- Closes the cable opening at the back of a robot's base and carries its connections. Positions are (across, up) in mm from the base's centre line and underside, seen from inside.
- Base: flat face 455 wide, from height 6 to 195, opening 372 × 126 from height 36; M6 threads at (±208; 30, 100, 170) and (0; 25, 175). A 2 mm gasket lies between.
- Two sockets at (150, 95) and (70, 95): bodies 33 × 84, M4 screws on 32 × 103.
- Battery box at (-105, 100): body 76 × 78, M4 screws on 76 × 96.
- Air union, M20, at (-167, 112).
- Earth screw, M6, at (32, 50).
- Circuit board on the inside at (-5, 100): M3 spacers on 50 × 70.
- Load: plugging by hand and the weight of hanging cables. Air full of mineral fibre.
- 600 needed yearly.

This is a flat panel with many openings, so it is laser cut from S235 sheet, drilled and tapped, then painted.

The sheet is 4 mm thick. That gives the M4 screws 4 / 0.7, nearly six threads, so sockets and battery box screw straight into the plate and need no nuts behind it. The board's spacers use M3 threads in the same way.

At 444 × 172 mm the plate overlaps the opening by 36 mm at each side and by 22 to 24 mm above and below. This gives the gasket a continuous land with room for the eight M6 screws.

The openings for the sockets and the battery box are 2 mm larger than the bodies in both directions. The screws set the position, and the flanges cover the gap. The outer edges are broken by 0.3 mm on both faces before painting, as the laser leaves them square and sharp, and hands meet them whenever a plug is changed.

The model, in CadQuery:

```python
"""Connector plate."""

import cadquery as cq


def grid(xs, ys):
    return tuple((x, y) for x in xs for y in ys)


CLEAR = {3: 3.4, 4: 4.5, 5: 5.5, 6: 6.6, 8: 9, 10: 11, 12: 13.5, 16: 17.5, 20: 22}
EDGE_BREAK = 0.3  # on cut edges that a hand meets
PANEL, PANEL_Z = (444, 172, 4), 100
PANEL_SCREWS = grid((-208, 208), (30, 100, 170)) + grid((0,), (25, 175))
EARTH_SCREW = ((32, 50),)
POWER_AT, SIGNAL_AT, BATTERY_AT, AIR_AT, BOARD_AT = (150, 95), (70, 95), (-105, 100), (-167, 112), (-5, 100)
SOCKET_SCREWS = grid((-16, 16), (-51.5, 51.5))
BATTERY_SCREWS = grid((-38, 38), (-48, 48))
BOARD_SCREWS = grid((-25, 25), (-35, 35))


def spread(points, places):
    return tuple((x + u, y + v) for u, v in places for x, y in points)


def windows(w, h, places):
    return cq.Workplane("XY").pushPoints(places).rect(w, h).extrude(PANEL[2]).edges("|Z").fillet(3)


panel = (
    cq.Workplane("XY", origin=(0, PANEL_Z, 0))
    .rect(*PANEL[:2])
    .extrude(PANEL[2])
    .edges("|Z")
    .fillet(8)
    .faces("|Z")
    .edges()
    .chamfer(EDGE_BREAK)  # the rim, on both faces
)

panel = (
    panel.copyWorkplane(cq.Workplane("XY"))
    .pushPoints(PANEL_SCREWS + EARTH_SCREW)
    .circle(CLEAR[6] / 2)
    .cutBlind(PANEL[2])
    .pushPoints([AIR_AT])
    .circle(21 / 2)
    .cutBlind(PANEL[2])
    # M4 and M3 threads, tapped through
    .pushPoints(spread(SOCKET_SCREWS, (POWER_AT, SIGNAL_AT)) + spread(BATTERY_SCREWS, (BATTERY_AT,)))
    .circle(4 / 2)
    .cutBlind(PANEL[2])
    .pushPoints(spread(BOARD_SCREWS, (BOARD_AT,)))
    .circle(3 / 2)
    .cutBlind(PANEL[2])
)

result = panel.cut(windows(35, 86, (POWER_AT, SIGNAL_AT))).cut(windows(78, 80, (BATTERY_AT,)))
```
